- Holds the upper end of a fixed gear pin in a thin nylon cover.
- Pin: hardened steel, 1.5 mm, entering 1.45 mm deep. The cover must slide onto two such pins at once and come off again for service.
- Load: about 160 N sideways on the more heavily loaded pin, with the gearbox stalled.
- Datum: the bush's lower face, against which a greased gear may run.
- The cover's outer surface is 2.45 mm above the datum, and 0.85 mm of nylon must remain there.
- The boss round the bush is 5 mm across.
- Two per product, 60,000 a year.

Straight in the nylon, the pin would press with 160 / (1.5 × 1.45) = 74 MPa. A brass sleeve 3 mm across and 1.6 mm long, the full depth available, brings that down to 160 / (3 × 1.6) = 33 MPa. It leaves 1 mm of nylon round it.

Free-cutting brass turns quickly at 60,000 a year and gives the gear a decent thrust face. The outside is knurled, and the cover is moulded round it, so the bush can't pull out with the pin.

The bore is reamed to 1.52 mm, a close sliding fit that lets the cover go on by hand. A 0.1 mm lead-in helps it find the pin. The bore runs right through, and the nylon closes its end.

CAD program (build123d, mm):

```python
"""Cover bush."""

import math
from build123d import *

TOP_H = 12.5
SKIN = 0.85
LEAD_IN = 0.3
EDGE = 0.1
BACKLASH = 0.04
STEEL_BACKLASH = 0.02
BRASS_BACKLASH = 0.03
STAGES = [(0.3, (10, 0.4, 0), (53, -0.4, BACKLASH), 0.8), (0.3, (10, 0.4, 0), (48, -0.23, BACKLASH), 1.1),
          (0.4, (10, 0.4, STEEL_BACKLASH), (33, 0, BRASS_BACKLASH), 2.2), (0.5, (10, 0.4, STEEL_BACKLASH), (31, 0.3, BRASS_BACKLASH), 4.2)]
FACE = [stage[3] for stage in STAGES]
PAD_H = 0.2
END_PLAY = 0.15
GEAR_GAPS = (0.55, 0.45, 0.4)
PIN_BUSH_D = 3  # knurled brass bushes are moulded in, and spread the pins' load in the nylon
COVER_BUSH_BORE = 1.52
WHEEL_1_Z = PAD_H
WHEEL_2_Z = WHEEL_1_Z + FACE[0] + GEAR_GAPS[0]
WHEEL_4_Z = WHEEL_2_Z + FACE[1] + GEAR_GAPS[1]
WHEEL_3_Z = WHEEL_4_Z + FACE[3] + GEAR_GAPS[2]
STACK_TOP = WHEEL_3_Z + FACE[2]
SOCKET_TOP = TOP_H - SKIN
COVER_BUSH_Z = STACK_TOP + END_PLAY
COVER_BUSH_L = SOCKET_TOP - COVER_BUSH_Z
BASE = (Align.CENTER, Align.CENTER, Align.MIN)


def section(points):
    """Half the section of a turned piece, from (diameter, height) points."""
    with BuildSketch(Plane.XZ) as half:
        with BuildLine():
            Polyline([(d / 2, z) for d, z in points], close=True)
        make_face()
    return half.sketch


def socket(d, mouth, end, lead=LEAD_IN):
    """A straight hole with a lead-in at its mouth."""
    with BuildPart() as body:
        revolve(section([(0, mouth), (d + 2 * lead, mouth), (d, mouth + math.copysign(lead, end - mouth)), (d, end), (0, end)]), Axis.Z)
    return body.part


bore = COVER_BUSH_BORE
length = COVER_BUSH_L

with BuildPart() as sleeve:
    Cylinder(PIN_BUSH_D / 2, length, align=BASE)
    add(socket(bore, 0, length, EDGE), mode=Mode.SUBTRACT)

result = sleeve.part
```
